The sag of a robot's track is set by shifting its idler axle in an oversize hole and clamping it there. Design the washer on the outer side. Datum: the outer face of the frame's side, which is 1.9 mm aluminium sheet.

- Hole: 8 mm, round.
- Axle: an M4 screw, to be shifted 1 mm each way, and 1.2 mm at most.
- Outside: an M4 nut, 7 mm across flats, bears on this part.
- Inside: a flat steel washer, 12 mm across and 1 mm thick with a 4.3 mm bore, spans the same hole. It should not dish into the hole when tightened.
- Clamping: about 1 N m on the nuts. The track pulls across the axle with up to 13 N.
- The outermost shift must still leave metal under the rim.
- 6,000 a year, for dry rooms.

A flat washer would clamp, but nothing would stop the axle at 1 mm. I add a 6 mm spigot that stands in the 8 mm hole and touches its edge after 1 mm. The screw's play in the bore adds 0.1 mm.

The spigot is 1.7 mm long in a 1.9 mm sheet. The flange therefore always lands on the frame first, while the spigot's end stops the inner washer from dishing more than 0.2 mm.

The flange is 12 mm across and 1 mm thick. Centred, it has 2 mm of land all round; fully shifted, 1 mm. At 1 N m the M4 thread pulls about 1 / (0.2 x 0.004) = 1,250 N. Over the 63 mm² of contact that is 20 MPa, which aluminium bears. Friction then far exceeds the track's 13 N.

It is turned, drilled and parted from free-cutting steel in one chucking, then zinc plated. The bore is 4.2 mm.

CAD program (build123d, mm):

```python
"""Pilot washer. The axle's outer washer; z = 0 lies on the outer face of the frame's side, and its spigot stands in the hole there."""

from build123d import *

CHAMFER = 0.4
SHEET_T = 1.9
AXLE_HOLE_D = 8
TAKE_UP = 1  # the axle is shifted so far each way in its hole, to set the track's sag
PILOT_D, PILOT_L, PILOT_BORE = AXLE_HOLE_D - 2 * TAKE_UP, SHEET_T - 0.2, 4.2  # the outer washer's spigot ends that shift, and backs the inner washer
WASHER_D = 12
WASHER_T = 1


def turned(*points, mode=Mode.ADD):
    """Revolves an outline of (r, z) about z, into the part that is being built. A third number rounds that corner."""
    with BuildSketch(Plane.XZ) as outline:
        Polygon(*[point[:2] for point in points], align=None)
        for r, z, radius in [point for point in points if len(point) == 3]:
            fillet(outline.vertices().sort_by_distance((r, z, 0))[0], radius)
    revolve(outline.sketch, Axis.Z, mode=mode)


bore_r, pilot_r = PILOT_BORE / 2, PILOT_D / 2
with BuildPart() as washer:
    turned((bore_r + CHAMFER / 2, -PILOT_L), (pilot_r - CHAMFER / 2, -PILOT_L), (pilot_r, CHAMFER / 2 - PILOT_L), (pilot_r, 0), (WASHER_D / 2, 0),
           (WASHER_D / 2, WASHER_T), (bore_r, WASHER_T), (bore_r, CHAMFER / 2 - PILOT_L))

result = washer.part
```
